- Job: when a spraying drone's tank is lowered in, open its valve, seal on its spigot and feed two pumps, 0.8 l/min each.
- Datum: centre of the hub's flat floor; heights above it, y forward.
- Spigot: comes straight down; tip at height 10, diameter 19.7 mm near the tip and 19.8 at the seal. The valve's plunger must be held up at height 12.
- Seal: O-ring 19.5 x 2. A deck above, its underside at height 20, keeps it down.
- Floor: two M4 screws from above at x = ±22 also hold a radar below.
- Hoses: 8 mm outside, 6 inside, leaving forward through an opening in the hub's wall, 23 mm wide and from height 2 to 15, 36.5 mm from the centre.
- Hub's inside: 33 mm radius.
- Crop chemicals all day; suction only.
- 10,000 a year.

Polypropylene stands up to most crop chemicals and moulds well, and the load is small, so one piece does all three jobs.

The body is a cup 28 mm across and 20 mm high. A tapered pin rises from its floor to height 12, where it holds the tank's plunger up. The O-ring lies in a seat 23 mm wide and 2.7 mm high at the cup's mouth. Round a 19.8 mm spigot that leaves 1.6 mm for the 2 mm cord, a squeeze of about 20%. The deck above closes the seat, so the mould needs no undercut.

Two hose barbs stand side by side, 11 mm apart, to fit the opening. They reach 40 mm forward, past the hub's wall, so the hoses go on from outside. Thick stems of 9 mm stop the hoses. The ports widen from 3.2 to 3.9 mm outward, so that a sliding core can draw them.

A rib ties the two screw bosses to the cup.

CAD program (build123d, mm):

```python
"""Tank socket. The hub's floor, height 0 in the brief, lies at z = 153 here."""

import math
from build123d import *

ADD = Mode.ADD
CUT = Mode.SUBTRACT
UP = (0, 0, 1)
DOWN = (0, 0, -1)
FORE = (0, 1, 0)
SIDES, STANDING = (1, -1), (Align.CENTER, Align.CENTER, Align.MIN)
HUB_LOW = 150
HUB_DECK = 173
RADAR_SCREW_X = 22
BARB_X, BARB_Y, BARB_Z = 5.5, 40, 160.5
SPIGOT_TIP = 163


def slope(angle):
    return math.tan(math.radians(angle))


def heading(place, way):
    return tuple((place * Pos(*way)).position - place.position)


def seat(point, way=UP):
    return Location(Plane(point, z_dir=way))


def rect(x0, x1, y0, y1):
    return [(x0, y0), (x1, y0), (x1, y1), (x0, y1)]


def inset(points, by):
    """An anticlockwise outline with its sides moved inward, all alike or each by its own amount."""
    by, moved = by if isinstance(by, list) else [by] * len(points), []
    for k, point in enumerate(points):
        p = Vector(point)
        a, b = (p - Vector(points[k - 1])).normalized(), (Vector(points[(k + 1) % len(points)]) - p).normalized()
        moved.append(tuple(p + (b * by[k - 1] - a * by[k]) / a.cross(b).Z)[:2])
    return moved


def outline(points, radii=0, by=0):
    """A sketch of an anticlockwise outline with round corners, moved inward by so much."""
    radii, corners = radii if isinstance(radii, list) else [radii] * len(points), [Vector(p) for p in (inset(points, by) if by else points)]
    edges, ends = [], []
    for k, (p, radius) in enumerate(zip(corners, radii)):
        a, b = (corners[k - 1] - p).normalized(), (corners[(k + 1) % len(corners)] - p).normalized()
        radius = radius and max(radius - by if b.cross(a).Z > 0 else radius + by, min(radius, 0.8))
        run = radius / slope(a.get_angle(b) / 2)
        ends.append((p + a * run, p + b * run))
        if radius:
            edges.append(Edge.make_tangent_arc(p + a * run, -a, p + b * run))
        edges.append(k)
    sides = [Edge.make_line(ends[e][1], ends[(e + 1) % len(ends)][0]) if isinstance(e, int) else e for e in edges]
    return Face(Wire(sides))


def drafted(points, levels, radii=0, on=Plane.XY, mode=ADD):
    """A wall through levels (height, inset)."""
    loft([on.offset(z) * outline(points, radii, by) for z, by in levels], ruled=True, mode=mode)


def turned(profile, at=Location(), radii=0, mode=ADD):
    revolve(at * (Plane.XZ * outline(profile, radii)), Axis(at.position, heading(at, UP)), mode=mode)


def boss(at, d, length, way=UP, draft=0, mode=ADD):
    with Locations(seat(at, way)):
        if draft:
            Cone(d / 2, d / 2 - length * slope(draft), length, align=STANDING, mode=mode)
        else:
            Cylinder(d / 2, length, align=STANDING, mode=mode)


def bore(at, d, depth, way=DOWN, draft=0):
    boss(at, d, depth, way, draft, CUT)


def barb(at, way, length, d=6):  # for hose 8 x 6
    turned([(0, 0), (d / 2, 0), (d / 2, length - 5), (d / 2 + 0.5, length - 4.5), (d / 2 - 0.5, length), (0, length)], seat(at, way))


SOCKET_PORT = [(0, 6), (1.6, 6), (1.95, BARB_Y), (0, BARB_Y)]

low = HUB_LOW + 3
with BuildPart() as part:
    turned([(0, low), (13.8, low), (14, BARB_Z), (13.7, HUB_DECK), (0, HUB_DECK)])
    drafted(rect(-RADAR_SCREW_X, RADAR_SCREW_X, -1.5, 1.5), [(low, 0.15), (BARB_Z, 0)])
    for s in SIDES:
        boss((s * RADAR_SCREW_X, 0, BARB_Z), 10, BARB_Z - low, DOWN, 1)
        bore((s * RADAR_SCREW_X, 0, BARB_Z), 4.4, BARB_Z - low, DOWN, -1)
        barb((s * BARB_X, 6, BARB_Z), FORE, BARB_Y - 6)
        boss((s * BARB_X, 6, BARB_Z), 9, BARB_Y - 18, FORE)
        turned(SOCKET_PORT, seat((s * BARB_X, 0, BARB_Z), FORE), mode=CUT)
    turned([(0, SPIGOT_TIP + 2), (1.4, SPIGOT_TIP + 2), (1.7, low + 3), (10, low + 3), (10.18, HUB_DECK - 2.7), (11.5, HUB_DECK - 2.7), (11.5, HUB_DECK), (0, HUB_DECK)], mode=CUT)

result = part.part
```
